- Turns inside an air vane motor at 25,500 rpm, clockwise seen from behind; 0.31 N·m at stall.
- Positions run back from the cylinder's front face. The cylinder is 35 mm long, with a 23.16 mm bore 1.5 mm off the rotor's axis. Leave 0.08 mm at the closest line and 0.06 mm at each end.
- Four loose vanes, 1.5 × 6.8 × 34.83 mm, their backs curved to a 55 mm radius.
- Front bearing 8 × 22 × 7, from −10 to −3; then a spacer collar, 8.03 mm bore and 10 mm outside, up to the rotor's body.
- Rear plate with an 8.2 mm hole, then a 6 × 15 × 5 bearing from 37.75 to 42.75.
- A coupling, M8 × 0.75 right-hand, screws on in front, threaded from −20 to −10.
- Inside the coupling, a pinion's 3.99 mm tail reaches back to −15 and must be carried by the rotor.
- Oily air; 5,000 a year.

The gaps fix the body: 2 × (11.58 − 1.5 − 0.08) = 20 mm across, and 35 − 0.12 = 34.88 mm long.

Vanes rub in the slots and the end faces run close, so the rotor is 16MnCr5, case-hardened behind the thread and ground. The thread stays soft.

The slots are 1.6 mm wide, 0.1 mm over the vanes, and are sawn to the vanes' 55 mm radius. Their floor is 2.9 mm from the axis at mid-length and rises to 5.7 mm at the ends. That keeps the slots outside the 10 mm collar, so they don't open into its gap.

Both bearing journals are ground 0.006 mm over the bearing's bore for a press fit. The nose reaches −19 and has a 4 mm bore, 5 mm deep, which carries 4 mm of the pinion's tail with 1 mm to spare. A chamfer leads the tail in.

CAD program (OpenSCAD, mm):

```openscad
// Rotor. Z runs back from the front face of its body, which lies 0.06 mm behind the cylinder's front face.

$fn = 96;

// Bearings: bore, outside, width
SMALL = [6, 15, 5];  // 696
FRONT = [8, 22, 7];  // 608
SEAT = 0.006;  // a journal is this much over its bearing's bore
FLOAT = 0.25;  // room beside a bearing that is free to slide
DRIVE_THREAD = 8;
TAIL_D = 4;
TAIL_BORE_L = 5;
ROTOR_D = 20;
END_GAP = 0.06;
CYLINDER_L = 35;
ROTOR_L = CYLINDER_L - 2 * END_GAP;
WEB = 3;
REAR_PLATE_L = 8;
REAR_POCKET_L = 5.5;
ROTOR_NOSE_L = 8;
VANES = 4;
SLOT_W = 1.6;
SLOT_FLOOR = 2.9;
SLOT_R = 55;

NOSE_Z = -ROTOR_NOSE_L - 1 - FRONT[2] - WEB - END_GAP;
GROOVE_Z = NOSE_Z + ROTOR_NOSE_L;
SHOULDER_Z = ROTOR_L + REAR_PLATE_L - REAR_POCKET_L + END_GAP + FLOAT;
END_Z = SHOULDER_Z + SMALL[2];

thread_r = DRIVE_THREAD / 2;
groove_r = (DRIVE_THREAD - 1.1) / 2;
front_r = (FRONT[0] + SEAT) / 2;
rear_r = (SMALL[0] + SEAT) / 2;
bore_r = TAIL_D / 2;

// Length of a twist drill's point.
function point(d) = d / 2 / tan(59);

// Half section, with the drilled bore in the nose
module half_section() {
    polygon([
        [bore_r + 0.3, NOSE_Z],
        [thread_r - 0.5, NOSE_Z],
        [thread_r, NOSE_Z + 0.5],
        [thread_r, GROOVE_Z],
        [groove_r, GROOVE_Z],
        [groove_r, GROOVE_Z + 1.6],
        [front_r, GROOVE_Z + 1.6],
        [front_r, 0],
        [ROTOR_D / 2, 0],
        [ROTOR_D / 2, ROTOR_L],
        [FRONT[0] / 2, ROTOR_L],
        [FRONT[0] / 2, SHOULDER_Z],
        [rear_r, SHOULDER_Z],
        [rear_r, END_Z - 0.3],
        [rear_r - 0.3, END_Z],
        [0, END_Z],
        [0, NOSE_Z + TAIL_BORE_L + point(TAIL_D)],
        [bore_r, NOSE_Z + TAIL_BORE_L],
        [bore_r, NOSE_Z + 0.3],
    ]);
}

// Vane slot, with the round floor left by the cutter
module slot() {
    translate([SLOT_FLOOR + SLOT_R, 0, ROTOR_L / 2])
        rotate([90, 0, 0])
            cylinder(h = SLOT_W, r = SLOT_R, center = true, $fn = 360);
}

module rotor() {
    difference() {
        rotate_extrude() half_section();
        for (k = [0 : VANES - 1])
            rotate([0, 0, k * 360 / VANES]) slot();
    }
}

rotor();
```
